At each corner of a rover's body a short upright holds the upper and lower side members 80 mm apart, face to face. Each member is 30 mm wide, its edges rounded to 2 mm, with an 8.2 mm slot along the middle of the face that meets the upright. It offers one M8 screw on the upright's centre line, reaching 14.5 mm past its face. The upright carries up to 0.65 kN along its length and 0.3 kN across. On its front face, on the centre line, it must accept an M6 hammer nut 20 mm from either member and a bumper's key, 7.6 mm wide and 1.8 mm high, between 28 and 39 mm from either. It stands outdoors in rain, and eight are needed a year.

A hammer nut and a key on one line ask for a slot, and a screw at each end asks for a hole up the middle. Slotted 30 × 30 mm profile in 6063-T6 has both, so the post is an 80 mm length with square-sawn ends. Its 8.2 mm slot takes nut and key.

The 6.8 mm core is the tapping size for M8. I tap it 20 mm deep from each end, which leaves 5.5 mm beyond the screw's tip.

The side load bends each joint with 0.3 kN × 80 mm / 2 = 12 Nm. The end face bears only between the member's slot and its rounded edges, on about 170 mm² with a section modulus of 845 mm³ in the weaker direction, across the member. Tightened to 10 kN, it stays shut up to about 50 Nm (preload × section modulus / area), so one screw at each end is enough and the post needs no brackets.

The model, in build123d:

```python
"""Post."""

from build123d import *

BAR, BAR_CORNER = 30, 2
HALF = BAR / 2
SLOT, LIP, CAVITY, CAVITY_DEPTH, SLOT_DEPTH = 8.2, 2, 16.5, 5.6, 9.2
CORE_D, HOLLOW, HOLLOW_R, HOLLOW_AT = 6.8, 4.2, 0.8, 11.6
CORE_THREAD = 20
SINK_DEPTH = 9.5  # screw heads lie sunk on the core
CLEAR = {2: 2.4, 2.5: 2.9, 3: 3.4, 4: 4.5, 5: 5.5, 6: 6.6, 8: 9}
SINK = {3: 6, 4: 7.5, 5: 10, 6: 11, 8: 13.5}
POST_L = 80
UP, DOWN = (0, 0, 1), (0, 0, -1)
ON_Z = (Align.CENTER, Align.CENTER, Align.MIN)


def four(x, y):
    return [(a * x, b * y) for a in (-1, 1) for b in (-1, 1)]


def block(x0, x1, y0, y1, z0, z1, corner=0, mode=Mode.ADD):
    """A box between two corners, its upright edges rounded."""
    with BuildSketch(Plane.XY.offset(z0)) as plan:
        with Locations(((x0 + x1) / 2, (y0 + y1) / 2)):
            if corner:
                RectangleRounded(abs(x1 - x0), abs(y1 - y0), corner)
            else:
                Rectangle(abs(x1 - x0), abs(y1 - y0))
    extrude(plan.sketch, z1 - z0, mode=mode)


def pocket(x0, x1, y0, y1, z0, z1, corner=0):
    block(x0, x1, y0, y1, z0, z1, corner, Mode.SUBTRACT)


def bosses(points, way, d, length, mode=Mode.ADD):
    with Locations(*[Plane(point, z_dir=way) for point in points]):
        Cylinder(d / 2, length, align=ON_Z, mode=mode)


def holes(points, way, d, depth):
    bosses(points, way, d, depth, Mode.SUBTRACT)


def counterbored(points, way, d, depth, head_d, head_depth):
    holes(points, way, d, depth)
    holes(points, way, head_d, head_depth)


def outline(plane, corners):
    """A polygon; a third number on a corner is its radius."""
    with BuildSketch(plane) as shape:
        with BuildLine():
            Polyline([corner[:2] for corner in corners], close=True)
        make_face()
        for x, y, *radius in corners:
            if radius:
                fillet(shape.vertices().sort_by_distance((x, y, 0))[0], radius[0])
    return shape.sketch


def prism(plane, corners, length, mode=Mode.ADD):
    extrude(outline(plane, corners), length, dir=plane.z_dir, mode=mode)


def profile_corners():
    """One slot and one corner, four times round."""
    floor, shoulder, lip = HALF - SLOT_DEPTH, HALF - CAVITY_DEPTH, HALF - LIP
    flank = [(floor, CAVITY / 2 - shoulder + floor), (shoulder, CAVITY / 2), (lip, CAVITY / 2), (lip, SLOT / 2), (HALF, SLOT / 2)]
    quarter = [(x, -y) for x, y in reversed(flank)] + flank + [(HALF, HALF, BAR_CORNER)]
    corners = []
    for _ in range(4):
        corners += quarter
        quarter = [(-y, x, *radius) for x, y, *radius in quarter]
    return corners


def profile(length, tapped_ends=(), sunk=()):
    """A length of profile along z. sunk: (z, the face of the screw's head, screw size)."""
    prism(Plane.XY, profile_corners(), length)
    holes([(0, 0, 0)], UP, CORE_D, length)
    for x, y in four(HOLLOW_AT, HOLLOW_AT):
        pocket(x - HOLLOW / 2, x + HOLLOW / 2, y - HOLLOW / 2, y + HOLLOW / 2, 0, length, HOLLOW_R)
    for z in tapped_ends:
        holes([(0, 0, z)], DOWN if z else UP, 8, CORE_THREAD)
    for z, face, size in sunk:
        counterbored([Vector(face) * HALF + (0, 0, z)], -Vector(face), CLEAR[size], BAR, SINK[size], SINK_DEPTH)


with BuildPart() as post:
    profile(POST_L, (0, POST_L))

result = post.part
```
